Needed: a backing for the hinges of a folding cube, 3.6 million a year. Two ABS blocks meet at a 60 mm cube edge. A film on their inner walls already joins them, but it tends to peel when they are pulled apart with the cube shut. Your part holds them from outside, must let them swing 270° until the outer faces meet, and takes the wear on the cube's edge.

Measured from the edge, each outer face has a joint between shell and lid at 3.0 to 3.2 mm, and a panel raised by 0.08 mm that starts at 15.5 mm. From both ends of the edge, lines at 45° bound your room on each face: one is an open seam, the other the border with the next hinge's backing. A 0.1 mm printed film will cover most of the part. Allow for a 90 N pull.

The part has to bend sharply, resist tearing and stay thin. Woven ripstop PET with acrylic adhesive does this at 0.08 mm, level with the raised panel, so the printed film lies flat over both. It is black, because a narrow strip stays in view along the edge. A steel-rule die cuts it flat, and it is folded round the edge as it is stuck on.

Each leaf reaches 15 mm from the edge, 0.5 mm short of the panel. It spans the joint and grips both shell and lid. The bond is about 570 mm² a leaf, so 90 N alone gives 90 / 570 = 0.16 MPa in shear.

The ends are mitred at 45° and stay 0.7 mm inside the seam and the border with the next tape. At the fold they turn square over a 53 mm length, so no point is left there to start a tear. The remaining corners have 3 mm radii.

CAD program (CadQuery, mm):

```python
"""Outer hinge tape. A strip of woven ripstop polyester: it backs the hinge, so that it neither peels nor tears, and takes the edge's wear."""

from math import cos, hypot, radians, sin, sqrt
import cadquery as cq

EDGE = 60
HALF = EDGE / 2
FILM = 0.1
TAPE = 0.08
SKIN = TAPE + FILM
SEAM_MARGIN = 0.7  # dark rim beside a seam
FILM_TIP_R = 3
HINGE_L = 53  # of a fold
TAPE_W = 15
SET_BACK = 0.2  # of an inner wall from the plane between two blocks
OUTER_FOLD = (90, SET_BACK)  # round the cube's edge, stuck taut on the inner fold
FOLD_Y = (SKIN + OUTER_FOLD[1]) * sqrt(2)  # from the cube's edge to the centre of both folds


def leaf(height, fold_at, from_sides, width):
    """Corners of one leaf of a hinge, from its fold; the ends cross the fold square, with no corner for a tear to start at."""
    tip = height - from_sides * hypot(HALF, height) / HALF - fold_at
    x = HINGE_L / 2
    shoulder = tip - x * height / HALF
    top = width - fold_at
    end = (tip - top) * HALF / height
    return [(x, 0), (x, shoulder), (end, top), (-end, top), (-x, shoulder), (-x, 0)]


TAPE_LEAF = leaf(HALF, FOLD_Y / sqrt(2), SEAM_MARGIN, TAPE_W)  # mitred, to clear the next tape and the seam


def rounded(corners):
    return cq.Sketch().polygon([*corners, corners[0]]).vertices("not <Y").fillet(FILM_TIP_R)


def leaf_plane(fold):
    """Faces the way of the leaf that is stuck on first."""
    return cq.Plane(
        origin=(0, 0, 0),
        xDir=(-1, 0, 0),
        normal=(0, -cos(radians(fold / 2)), -sin(radians(fold / 2))),
    )


def folded(corners, thickness, fold, radius):
    """Two leaves as stuck on: folded about the x axis, with their tips toward +y."""
    plane = leaf_plane(fold)
    first = (
        cq.Workplane(plane)
        .workplane(offset=radius)
        .placeSketch(rounded(corners))
        .extrude(thickness)
    )
    root = cq.Plane(origin=(0, 0, 0), xDir=plane.xDir, normal=plane.yDir * -1)
    bend = (
        cq.Workplane(root)
        .center(0, 0)
        .moveTo(0, radius + thickness / 2)
        .rect(HINGE_L, thickness)
        .revolve(fold, (0, 0, 0), (1, 0, 0))
    )
    return first.union(bend).union(first.mirror("XY"))


result = folded(TAPE_LEAF, TAPE, *OUTER_FOLD)
```
